Two toothed belts run along the right side of a welding robot's forearm to its wrist. This cover keeps spatter and fingers out.

Datum: the wrist axis and the forearm's milled joint face; b backward, z up.

- Joint face: a rim 9.2 mm wide. Its outline is round at the front (radius 47.2 about the axis). From there the upper edge climbs at 27° to z 146.2 and the lower edge at 17° to about z 18. It ends at b 356.2.
- M4 threads at (b, z): (348, 138), (265, 142), (189, 141.5), (74, 86), (−41.5, −11.1), (113, −10.4), (235, 23), (352, 60).
- Pulleys and screw heads stand up to 19.7 mm out from the joint face.
- Hirers knock it against fixtures.
- It comes off for belt changes.
- 400 a year.

Knocks rule out thin sheet, and the outline with its eight screw bosses suits a casting: A356, sand-cast rim down on one core, milled on both sides.

The room inside is 22.5 mm deep, 2.8 mm more than the pulleys need. The wall over it is 4.5 mm, and 6.5 in the rear field, which stands 2 mm higher and ends in an arc. A panel sunk 1 mm marks the front field and leaves 3.5 mm of wall there.

The outline is drawn 0.7 mm inside the forearm's undrafted one. The forearm's own draft takes off as much by the joint face, so the two edges meet flush as drawn, and casting scatter can leave either standing out by about 1 mm. The outer edges of the rim and of the forearm's joint face must therefore both be filed to a 1 mm chamfer, so that whichever stands out offers a slope and not a lip. The outer edge is rounded to 9 mm, which lets a fixture slide off.

Each screw sits at the bottom of an 11 mm counterbore, 10 mm above the joint face. The heads are out of harm's way from the front, and short M4 × 20 screws are enough. The counterbores break out through the cover's side by 1 to 1.5 mm, though. There the heads lie as little as 0.4 mm inside the outline as drawn. A sharp corner can reach them, and so can a flat fixture where casting scatter and the 0.25 mm play of the holes use up that gap. A screw with a bruised head must be replaced at once, while its socket still takes the key. The bosses round them, about 18 mm across, merge with the rim.

The cover is painted, with its rim masked.

The part in FreeCAD (millimetres):

```python
"""Forearm cover. The wrist axis runs along x at y = -1025, z = 0, so b is y + 1025; the joint face is at x = -116, and the cover stands out from it toward -x."""

import math
import FreeCAD as App
import Part
from FreeCAD import Vector

FOREARM_LENGTH = 1025  # from the origin forward to the wrist axis
DRAFT = 1.5  # of cast walls
STOCK = 3  # on cast faces that are machined
CLEARANCE = {3: 3.4, 4: 4.5, 5: 5.5, 6: 6.6, 8: 9, 10: 11, 12: 13.5}
X = Vector(1, 0, 0)


def polar(radius, angle, centre=(0, 0)):
    return centre[0] + radius * math.cos(math.radians(angle)), centre[1] + radius * math.sin(math.radians(angle))


def shape(points, level, inset=0):
    """A flat outline at x = level through counterclockwise (y, z, corner radius), drawn in by inset."""
    corners = [Vector(level, y, z) for y, z, radius in points]
    arcs = []
    for i, corner in enumerate(corners):
        before = corner - corners[i - 1]
        after = corners[(i + 1) % len(corners)] - corner
        n1 = X.cross(before).normalize()  # normals into the outline
        n2 = X.cross(after).normalize()
        radius = math.copysign(points[i][2], before.cross(after).x)  # negative in a hollow corner
        centre = corner + (n1 + n2) * (radius / (1 + n1.dot(n2)))
        middle = (n1 + n2).normalize()
        arcs.append([centre - n * (radius - inset) for n in (n1, middle, n2)])
    edges = []
    for i, arc in enumerate(arcs):
        edges.append(Part.Arc(*arc).toShape())
        edges.append(Part.LineSegment(arc[2], arcs[(i + 1) % len(arcs)][0]).toShape())
    return Part.Wire(edges)


def prism(points, start, end, draft):
    """Extrudes an outline along x from one level to another; it narrows toward the end."""
    by = abs(end - start) * math.tan(math.radians(draft))
    return Part.makeLoft([shape(points, start), shape(points, end, by)], True, True)


WRIST_AT = (-FOREARM_LENGTH, 0)
PRONG_OUT = -116
PRONG_RIM = 10
PRONG_END = 48
BOX_REAR = -668
BOX_HIGH = 147
PRONG_UPPER, PRONG_LOWER = 27, 17  # slopes of the prong's edges, degrees


def prong(inward):
    """The outline of the prong, the forearm's front end, before its draft; drawn in by some millimetres."""
    r = PRONG_END - inward
    top, bottom = polar(r, 90 + PRONG_UPPER, WRIST_AT), polar(r, 270 + PRONG_LOWER, WRIST_AT)
    high, rear = BOX_HIGH - inward, BOX_REAR - inward
    knee = top[0] + (high - top[1]) / math.tan(math.radians(PRONG_UPPER))
    heel = (-805, bottom[1] + (-805 - bottom[0]) * math.tan(math.radians(PRONG_LOWER)))
    # the upper and lower edges meet far in front of the round end
    half = math.radians(90 + (PRONG_LOWER - PRONG_UPPER) / 2)
    tip = polar(r / math.cos(half), 180 + (PRONG_UPPER + PRONG_LOWER) / 2, WRIST_AT)
    return [(*tip, r), (*heel, 60 + inward), (rear, heel[1] + 6, 22 - inward), (rear, high, 18 - inward), (knee, high, 30 - inward)]


SIDE_SCREWS = [
    (BOX_REAR - 9, BOX_HIGH - 9),
    (-760, BOX_HIGH - 5),
    (-836, BOX_HIGH - 5.5),
    polar(105, PRONG_UPPER, polar(PRONG_END - 5, 90 + PRONG_UPPER, WRIST_AT)),
    polar(PRONG_END - 5, 195, WRIST_AT),
    polar(105, PRONG_LOWER, polar(PRONG_END - 5, 270 + PRONG_LOWER, WRIST_AT)),
    (-790, 23),
    (BOX_REAR - 5, 60),
]
SIDE_FACE, SIDE_STEP, SIDE_SCREW_SEAT, SIDE_SCREW_ROOM = -143, 2, -126, 11
SIDE_STEP_D, SIDE_STEP_AT = 300, (BOX_REAR, 80)  # the raised rear field ends in an arc
SIDE_PANEL = [(-830, 34, 12), (-830, 122, 12), (-1058, 14, 20), (-1052, -32, 24)]  # a sunk field


def forearm_cover_outside():
    outer = SIDE_FACE - SIDE_STEP
    cover = prism(prong(0.7), PRONG_OUT + STOCK, outer, DRAFT)
    cover = cover.makeFillet(9, [e for e in cover.Edges if e.CenterOfMass.x < outer + 0.01])
    deep = 1.5 * SIDE_STEP
    base = Vector(SIDE_FACE - deep, *SIDE_STEP_AT)
    field = Part.makeCone(SIDE_STEP_D / 2 - 3 * SIDE_STEP, SIDE_STEP_D / 2, deep, base, X)
    cover = cover.cut(Part.makeCylinder(450, deep, base, X).cut(field))
    return cover.cut(prism(SIDE_PANEL, SIDE_FACE - 0.5, SIDE_FACE + 1, 20))


def forearm_cover_core():
    """The room in the cover, round the bosses of its screws."""
    parting = PRONG_OUT + STOCK
    floor = SIDE_FACE + 4.5
    boss_d = SIDE_SCREW_ROOM + 7
    boss_floor_d = boss_d + abs(floor - PRONG_OUT) / 20
    core = prism(prong(PRONG_RIM - 1), parting, floor, DRAFT)
    for y, z in SIDE_SCREWS:
        core = core.cut(Part.makeCone(boss_d / 2, boss_floor_d / 2, parting - floor + 1, Vector(parting, y, z), -X))
    return core


cover = forearm_cover_outside().cut(forearm_cover_core())

# rim
cover = cover.cut(Part.makeBox(
    STOCK + 1, BOX_REAR + 5 + FOREARM_LENGTH + 55, BOX_HIGH + 5 + 55,
    Vector(PRONG_OUT, -FOREARM_LENGTH - 55, -55)))

# screw holes
hole_start = SIDE_FACE - SIDE_STEP - 1
for y, z in SIDE_SCREWS:
    at = Vector(hole_start, y, z)
    hole = Part.makeCylinder(CLEARANCE[4] / 2, 31, at, X)
    sunk = Part.makeCylinder(SIDE_SCREW_ROOM / 2, SIDE_SCREW_SEAT - hole_start, at, X)
    cover = cover.cut(hole.fuse(sunk))

result = cover
Part.show(result)
```
